Front half of a dancing toy's body; it carries drive, switch, head and hands. Datum: floor under the middle; x right, y forward, z up, in mm. 100,000 a year.

- Gear-case lugs and back half: clamped at y 4.1 by 2.3 mm tapping screws, x ±33, z 68 and 85.
- Head groove: takes a flange of radius 39.8, 2 thick, at z 101.4, on a neck of radius 38.2; the head's key is 3 wide, in front.
- Legs: 3.8 thick at y 0, beyond x ±11, below z 68.
- Switch: 2 mm tapping screws, x ±7.5, z 66, seat y 32.5; knob 5.2 square, travel 3.
- Wrists: x ±44.7, z 80.2, arms 31° off vertical. Below each: glove bore 7.6; O-ring 6 x 1 at 4.2; 60° stop behind, 7.3 to 9.8; key in front, 3.2 wide, inner radius 2.6, 7.05 to 8.5. Turn ±25°. Two 0.7 wires pass.
- Back cover slides 1.3 vertically behind the arms.
- 67 N across the palm, 14.5 below the wrist; twist 0.45 N m.

The hands decide this piece. A hollow half sleeve would be much weaker at the wrist under 67 N, so each arm is a solid core that runs from the shoulder into a 7.4 mm spigot. Ahead of the seam its neck has a radius of 4.3 mm. Behind, it has only 2.9 mm and sits off centre, which leaves the cover room to slide. The bending stress there is about 67 x 14.8 / 27 = 37 MPa, close to what ABS bears, so it needs a test. Twist is worse, and goes past first yield: the wires' slit leaves the spigot a torsion modulus of only about 15 mm³ at the O-ring, so 0.45 N m shears it there at about 450 / 15 = 30 MPa. ABS starts to yield in shear at about 25 MPa, so the test must take in the twist too.

The spigot's end has a 110 degree notch, in which a 60 degree stop swings 25 degrees each way, and a groove for the glove's key. The wires lie in a slit 1.1 mm wide, whose floor is 1.5 mm ahead of the seam.

The rest is a 1.6 mm ABS shell, moulded and pulled along y. Posts of 4.6 mm reach back to y 4.1 for the four screws. The neck and flange stand on a ledge inside the body's rim, and a gap in the flange takes the head's key.

The part in build123d (millimetres):

```python
"""Body front."""

import math
from functools import cache
from build123d import *

REAR, FRONT, WHOLE = -1, 1, 0
WALL, THIN = 1.6, 1.5  # shell; neck
RIB_DRAFT = 0.7
FAR = 46  # beyond the shells in y
PILOT = 1.8
BOSS = 4.6
SMALL_PILOT = 1.6
SMALL_BOSS = 4.2
NECK_R, FLANGE_R, FLANGE_Z, FLANGE_T, NECK_KEY = 38.2, 39.8, 101.4, 2.0, 3.0
BODY = ((0, 40.8), (14, 42.1), (26.4, 46.3), (35.3, 53.8), (38.9, 64), (39.8, 78), (40.3, 100))
RIM_Z, RIM_R, RIM_LEDGE = 90.3, 128, 2  # the body's rim: its lowest height, and the arc on which it rises to the arms
VEST_PROUD, VEST_HEM, VEST_DRAFT = 1.5, 56.8, 1.5
VEST_TOP = ((0, 84.6), (11, 85.8), (19, 88.1), (26.5, 90.9), (35, 93.8), (FAR, 95.6))
VEST_ARCH = ((35, VEST_HEM + 3), (35.7, 69), (37, 74.5), (39.5, 79.3), (FAR, 81))
LEG_SLOT_X, LEG_SLOT_TOP, LEG_SLOT_W = 11, 68.3, 4.4
WRIST, ARM_ANGLE, WRIST_TURN = (44.7, 80.2), 31, 25
SLEEVE_R, SLEEVE_WALL, SLEEVE_END, SLEEVE_BLEND = 4.8, 1.4, 0.9, 0.7  # the groove under each sleeve is deeper at the back, where the cover slides into it
ARM_NECK, ARM_CORE, ARM_ROOT = 4.3, 2.9, 10  # the arm's core: its radius ahead of the seam and behind it, and how far up it runs
SPIGOT_R, SPIGOT_END, STOP_END, WIRE_WAY, WIRE_FLOOR = 3.72, -7.1, -9.8, 1.1, 1.5
STOP_HALF = 30  # degrees to each side: a wedge in each glove stops it in a notch of the spigot's end
KEY_R = 2.6
KEY_END = -8.5
RING_BORE, RING_CORD, RING_AT = 6, 1, -4.2  # an O-ring brakes each wrist
BODY_SCREWS = [(s * 33, z) for z in (68, 85) for s in (1, -1)]
COVER_SLIDE = 1.3
SWITCH_Z = 66
SWITCH_Y = 32.5
SWITCH_HOLES = 15
SWITCH_THROW = 3
KNOB = 5.2
CUFF_R = 6.0
BAND_TOP = -0.3
CASE_FLOOR = 4.1
LEAD = 0.3
BASE = (Align.CENTER, Align.CENTER, Align.MIN)


def tan(degrees):
    return math.tan(math.radians(degrees))


def at_y(y):
    """A sketch plane across y, with x and z as its coordinates."""
    return Plane.XZ.offset(-y)


def on_y(place, y=0.0, way=1, turn=0.0):
    """The place of a piece whose own z runs along y."""
    return Location(Plane((place[0], y, place[1]), x_dir=(1, 0, 0), z_dir=(0, way, 0))) * Rot(0, 0, turn)


def rounds(places, y0, y1, d, draft=0.0, mode=Mode.ADD):
    """Posts or holes along y: d across at y0, and wider by the draft toward y1."""
    with Locations(*[on_y(place, y0, 1 if y1 > y0 else -1) for place in places]):
        if draft:
            Cone(d / 2, d / 2 + abs(y1 - y0) * tan(draft), abs(y1 - y0), align=BASE, mode=mode)
        else:
            Cylinder(d / 2, abs(y1 - y0), align=BASE, mode=mode)


def pilots(places, mouth, bottom, d=PILOT):
    """Cored holes for tapping screws, which narrow from their mouth."""
    rounds(places, mouth, bottom, d + 0.1, -RIB_DRAFT, Mode.SUBTRACT)


def ribs(places, y0, y1, wide, high, draft=RIB_DRAFT, mode=Mode.ADD):
    """Ribs or pockets along y: wide by high at y0, and larger by the draft toward y1."""
    with BuildSketch(at_y(y0)) as tips:
        with Locations(*places):
            Rectangle(wide, high)
    extrude(tips.sketch, amount=abs(y1 - y0), dir=(0, y1 - y0, 0), taper=-draft, mode=mode)


def half_turn(face, side, axis=Axis.Z):
    """The solid that a face in the seam's plane sweeps on one side of the seam."""
    with BuildPart() as solid:
        revolve(face, axis if side >= 0 else -axis, 180 if side else 360)
    return solid.part


@cache
def meridian(profile, inset):
    """The face between the axis and a profile, which starts on the axis, drawn in by inset."""
    down = 1 if profile[0][1] > profile[-1][1] else -1
    line = Edge.make_spline(list(map(Vector, profile)), [Vector(1, 0), Vector(profile[-1]) - Vector(profile[-2])])
    points = [line @ (k / 20) + (line % (k / 20)).rotate(Axis.Z, -90 * down) * inset for k in range(21)]
    with BuildSketch(Plane.XZ) as face:
        with BuildLine():
            Spline((0, points[0].Y), *points[1:], tangents=(line % 0, line % 1))
            Polyline(points[-1], (0, points[-1].Y), (0, points[0].Y))
        make_face()
    return face.sketch


@cache
def capsule(profile, side, inset=0.0):
    return half_turn(meridian(profile, inset), side)


@cache
def over_rim(side, lower=0.0):
    """All that lies over the body's rim."""
    with BuildPart() as drum:
        rounds([(0, RIM_Z + RIM_R)], -side, side * 70, 2 * (RIM_R + lower), RIB_DRAFT)
    return drum.part


def vest_outline(y, inset):
    inset += abs(y) * tan(VEST_DRAFT)
    top = [(x, z - inset * 1.04) for x, z in VEST_TOP]
    arch = [(x - inset * math.cos(k * 0.39), z + inset * math.sin(k * 0.39)) for k, (x, z) in enumerate(VEST_ARCH)]
    arch[0], arch[-1] = (arch[0][0], arch[0][1] + inset), (FAR, arch[-1][1])
    hem = (arch[0][0] - 3, VEST_HEM + inset)
    with BuildSketch(at_y(y)) as outline:
        with BuildLine():
            Spline(*[(-x, z) for x, z in top[:0:-1]], *top)
            Line((-hem[0], hem[1]), hem)
            for s in (1, -1):
                JernArc((s * hem[0], hem[1]), (s, 0), 3, s * 90)
                Spline(*[(s * x, z) for x, z in arch], tangents=((0, 1), (s, 0.1)))
                Line((s * FAR, arch[-1][1]), (s * FAR, top[-1][1]))
        make_face()
    return outline.sketch


def arm_place(hand):
    return Pos(hand * WRIST[0], 0, WRIST[1]) * Rot(0, -hand * ARM_ANGLE, 0)


def turned(points, side):
    """Half of a round shape about z, from its (radius, z) corners."""
    with BuildSketch(Plane.XZ) as section:
        Polygon(*points, align=None)
    return half_turn(section.sketch, side)


def on_arms(solid):
    return [arm_place(hand) * solid for hand in (1, -1)]


@cache
def torso(side, inset=0.0):
    """Half of the body with waistcoat and sleeves, drawn in by inset."""
    r, end, root = SLEEVE_R - inset * SLEEVE_WALL / WALL, SLEEVE_END - inset / 2, 20 - 3.8 * inset
    with BuildPart() as solid:
        loft([vest_outline(y, inset) for y in (-side, side * FAR)], ruled=True)
        add(capsule(BODY, side, inset - VEST_PROUD), mode=Mode.INTERSECT)
        if not inset:
            outside = faces().filter_by(GeomType.REVOLUTION).edges()
            fillet([e for e in outside if abs(e.center().Y) > 1], 0.8)
        add(capsule(BODY, side, inset))
        with BuildPart() as sleeves:
            add(on_arms(turned(((0, end), (r, end + 0.15), (r - root * 0.03, root), (0, root + 1)), side)))
            if not inset:
                split(bisect_by=Plane.XY.offset(VEST_TOP[-1][1] - 1.3), keep=Keep.BOTTOM)
        if not inset:
            roots = [e for f in faces().filter_by(GeomType.CONE) for e in f.edges().filter_by(GeomType.BSPLINE)]
            fillet([e for e in roots if e.length > 2 * SLEEVE_R and abs(e.center().X) > BODY[-1][0]], SLEEVE_BLEND)
    return solid.part


def body_shell(side):
    with BuildPart() as shell:
        add(torso(side))
        add(over_rim(side), mode=Mode.SUBTRACT)
        add(torso(side, WALL), mode=Mode.SUBTRACT)
        extrude(leg_slots(), amount=LEG_SLOT_W / 2, both=True, mode=Mode.SUBTRACT)
    return shell.part


def leg_slots():
    with BuildSketch(Plane.XZ) as slots:
        with Locations((LEG_SLOT_X, LEG_SLOT_TOP)):
            Rectangle(31, 30, align=(Align.MIN, Align.MAX))
        mirror(about=Plane.YZ)
    return slots.sketch


@cache
def neck(inset=0.0):
    """The front's neck with its flange."""
    low, high = FLANGE_Z - FLANGE_T / 2, FLANGE_Z + FLANGE_T / 2
    if inset:
        return turned(((0, 84), (NECK_R - inset, 84), (NECK_R - inset, high + 3), (0, high + 3)), FRONT)
    return turned(((NECK_R - THIN, 84), (NECK_R, 84), (NECK_R, low - 0.2), (FLANGE_R, low + 0.02), (FLANGE_R, high - 0.02), (NECK_R - THIN, high + 0.4)), FRONT)


def wrist_wedge(half):
    """A wedge from the wrist's axis toward the back, so many degrees to each side."""
    with BuildSketch(Plane.XY.offset(STOP_END)) as wedge:
        Polygon((0, 0), (-CUFF_R * tan(half), -CUFF_R), (CUFF_R * tan(half), -CUFF_R), align=None)
    return wedge.sketch


@cache
def arm_core(hand):
    """The solid arm, from the shoulder to the spigot that a glove turns on. Its back lies in the cover's half sleeve, off centre, so that the cover can slide.."""
    above, below, seat, top = RING_AT + RING_CORD / 2 + 0.15, RING_AT - RING_CORD / 2 - 0.15, RING_BORE / 2, BAND_TOP + 0.1
    with BuildPart() as part:
        with BuildSketch(Plane.XZ):
            Polygon(*[(hand * t, s) for t, s in ((3.7, SLEEVE_END), (3.7, ARM_ROOT), (-3.1, ARM_ROOT), (-3.7, ARM_ROOT / 2), (-3.7, SLEEVE_END))][::hand], align=None)
        extrude(amount=-20, taper=-RIB_DRAFT)
        ribs([(hand * -4.3, ARM_ROOT - 0.9)], CASE_FLOOR + 0.3, FAR, 3.8, 1.1)  # ties it to the screw's boss
        add(arm_place(hand).inverse() * torso(FRONT, WALL / 2), mode=Mode.INTERSECT)
        add(turned(((0, top), (ARM_NECK, top + 0.05), (ARM_NECK, SLEEVE_END + 0.5), (0, SLEEVE_END + 0.5)), FRONT))
        add(Pos(-hand * COVER_SLIDE * math.sin(math.radians(ARM_ANGLE)) / 2, 0, 0) * turned(((0, top - 0.5), (ARM_CORE, top - 0.5), (ARM_CORE - 0.3, ARM_ROOT - 0.2), (0, ARM_ROOT - 0.1)), REAR))
        add(turned(((0, top + 0.1), (0, SPIGOT_END), (SPIGOT_R - LEAD, SPIGOT_END + 0.05), (SPIGOT_R, SPIGOT_END + 0.4), (SPIGOT_R, below - 0.05), (seat, below), (seat, above), (SPIGOT_R, above + 0.05), (SPIGOT_R, BAND_TOP - 0.1), (SPIGOT_R - 0.3, top + 0.05)), WHOLE))
        with BuildPart():  # the spigot's end: the glove's stop swings in its notch, and the glove's key runs in its groove
            add(turned(((0, SPIGOT_END + 1), (0, STOP_END), (SPIGOT_R - LEAD, STOP_END + 0.05), (SPIGOT_R - 0.05, STOP_END + LEAD), (SPIGOT_R - 0.05, SPIGOT_END + 1)), WHOLE))
            extrude(wrist_wedge(STOP_HALF + WRIST_TURN), amount=SPIGOT_END + 1 - STOP_END, mode=Mode.SUBTRACT)
            with BuildSketch(Plane.XY.offset(KEY_END - 0.1)):
                with Locations((0, 1)):
                    Rectangle(10, 5, align=(Align.CENTER, Align.MIN))
                Circle(KEY_R - 0.1, mode=Mode.SUBTRACT)
            extrude(amount=SPIGOT_END - KEY_END + 0.3, mode=Mode.SUBTRACT)
    return part.part


def wire_way():
    """A deep, narrow slit in the arm's back: the lamp's wires lie on its floor, ahead of the seam and out of reach.."""
    with BuildPart() as way:
        ribs([(0, 0)], WIRE_FLOOR, -5, WIRE_WAY, 2 * ARM_ROOT + 2)
    return way.part


SWITCH_SCREWS = [(s * SWITCH_HOLES / 2, SWITCH_Z) for s in (1, -1)]


@cache
def make_body_front():
    with BuildPart() as part:
        add(neck())
        with BuildPart() as ledge:
            add(capsule(BODY, FRONT, WALL / 2))
            add(over_rim(FRONT), mode=Mode.SUBTRACT)
            add(neck(THIN / 2), mode=Mode.SUBTRACT)
        add(over_rim(FRONT, RIM_LEDGE), mode=Mode.INTERSECT)
        ribs([(0, FLANGE_Z)], NECK_R + 0.1, FAR, NECK_KEY + 0.2, FLANGE_T + 2, 0, Mode.SUBTRACT)
        add(body_shell(FRONT))
        with BuildPart() as posts:
            rounds(BODY_SCREWS, CASE_FLOOR, FAR, BOSS, RIB_DRAFT)
            rounds(SWITCH_SCREWS, SWITCH_Y, FAR, SMALL_BOSS, RIB_DRAFT)
            add(torso(FRONT, WALL / 2), mode=Mode.INTERSECT)
        pilots(BODY_SCREWS, CASE_FLOOR, 19)
        pilots(SWITCH_SCREWS, SWITCH_Y, SWITCH_Y + 5.4, SMALL_PILOT)
        ribs([(0, SWITCH_Z)], SWITCH_Y + 4, FAR, KNOB + SWITCH_THROW + 0.8, KNOB + 0.6, 0, Mode.SUBTRACT)
        add([arm_place(hand) * arm_core(hand) for hand in (1, -1)])
        add(on_arms(wire_way()), mode=Mode.SUBTRACT)
    return part.part


result = make_body_front()
```
